The steel probe of a liquid handler also senses liquid, by its change of capacitance. This part holds it on an aluminium mount and joins it to its tube.

Datum: the probe's axis, seen from the front; Z up from the underside (mm).
- Mount: face 7 behind the axis. A round-ended key, 8 wide and 34 high, stands 2 out of it, centred 8 to the right at Z 20. M3 screws reach it at Z 9 and 31 on the key's centre line.
- Probe: 2.3 diameter, top at Z 33, with a collar 5.4 across and 1.5 thick flush with its top.
- Tube: 1/4-28 flat-bottom fitting from above, its ferrule landing on the probe's top, 7 below the port's mouth.
- A steadying sleeve screws in from below: M8, reaching Z 14.
- A sprung M3 contact presses on the probe from the right with 3 N and must not bend it.
- Thrust along the probe: 67 N, either way.
- Water, ethanol, 5 to 40 °C.
- Make 300 a year.

Acetal insulates the probe from the mount, which the capacitance reading needs, and it takes clean threads. With holes along three axes in a 21 x 25 x 40 mm block, milling suits 300 a year.

The screws pass through 3.4 mm holes and could slip under thrust, so the key carries it. A pocket 2.3 mm deep fits the key with 0.05 mm to spare. Over the key's 8 x 2 mm the load is 67 / 16 = 4.2 MPa, low for acetal. The extra 0.3 mm of depth lets the faces meet.

The tube port is 8.5 mm deep: 7 for the fitting and 1.5 for the probe's collar. The fitting clamps the collar on the floor, so the probe is held both ways and lifts out upward once the nut is off.

Between port and sleeve thread, M3 holes face each other at mid height. One takes the contact. The other takes a set screw that backs the probe, so 3 N cannot push it aside.

CAD program (CadQuery, mm):

```python
"""Probe holder. The probe's axis, the brief's datum, stands at PROBE_AT; +X is to the front, +Y to the right, Z up from the underside."""

import cadquery as cq

UNF = 6.35  # 1/4-28 flat-bottom port
CORE = {3: 2.5, 4: 3.3, 5: 4.2, 6: 5, UNF: 5.5, 8: 6.8, 12: 10.5}
CLEAR = {3: 3.4, 3.5: 3.9, 4: 4.5, 5: 5.5, 6: 6.6}
SLOT_Y, SLOT_W, NECK_H = -3, 10, 34
HOLDER_X, HOLDER_Y, HOLDER_H, HOLDER_KEY = (40, 61), (-17, 8), 40, 2
PROBE_AT = (47, -11)
PROBE_D = 2.3
COLLAR_H = 1.5
PORT_DEEP = 7

TOP, BOTTOM = (*PROBE_AT, HOLDER_H), (*PROBE_AT, 0)
BACKING, CONTACT = [(PROBE_AT[0], y, HOLDER_H / 2) for y in HOLDER_Y]

body = (
    cq.Workplane("XY")
    .box(HOLDER_X[1] - HOLDER_X[0], HOLDER_Y[1] - HOLDER_Y[0], HOLDER_H, centered=False)
    .translate((HOLDER_X[0], HOLDER_Y[0], 0))
    .edges("|Z")
    .fillet(1.5)
)

# the mount's key takes the thrust
key = (
    cq.Workplane("YZ", origin=(HOLDER_X[0], SLOT_Y, HOLDER_H / 2))
    .slot2D(NECK_H + 0.05, SLOT_W - 1.95, 90)
    .extrude(HOLDER_KEY + 0.3)
)
body = body.cut(key)

# 1/4-28 flat-bottom port
deep = PORT_DEEP + COLLAR_H
body = (
    body.faces(">Z").workplane(origin=TOP).hole(UNF, deep - 1.8)
    .faces(">Z").workplane(origin=TOP).hole(CORE[UNF], deep)
    .faces(">Z").workplane(origin=TOP).hole(PROBE_D + 0.5)
)

body = (
    body.faces("<Z").workplane(origin=BOTTOM).hole(8, 15.3)
    .faces("<Z").workplane(origin=BOTTOM).hole(CORE[8], 17.3)
)

# a set screw backs the probe against the sprung sensing contact
body = (
    body.faces("<Y").workplane(origin=BACKING).hole(3, 9)
    .faces(">Y").workplane(origin=CONTACT).hole(3, 9)
    .faces(">Y").workplane(origin=CONTACT).hole(CORE[3])
)

# Holder screw
result = (
    body.faces(">X")
    .workplane(origin=(HOLDER_X[1], SLOT_Y, HOLDER_H / 2))
    .pushPoints([(0, -11), (0, 11)])
    .hole(CLEAR[3])
)
```
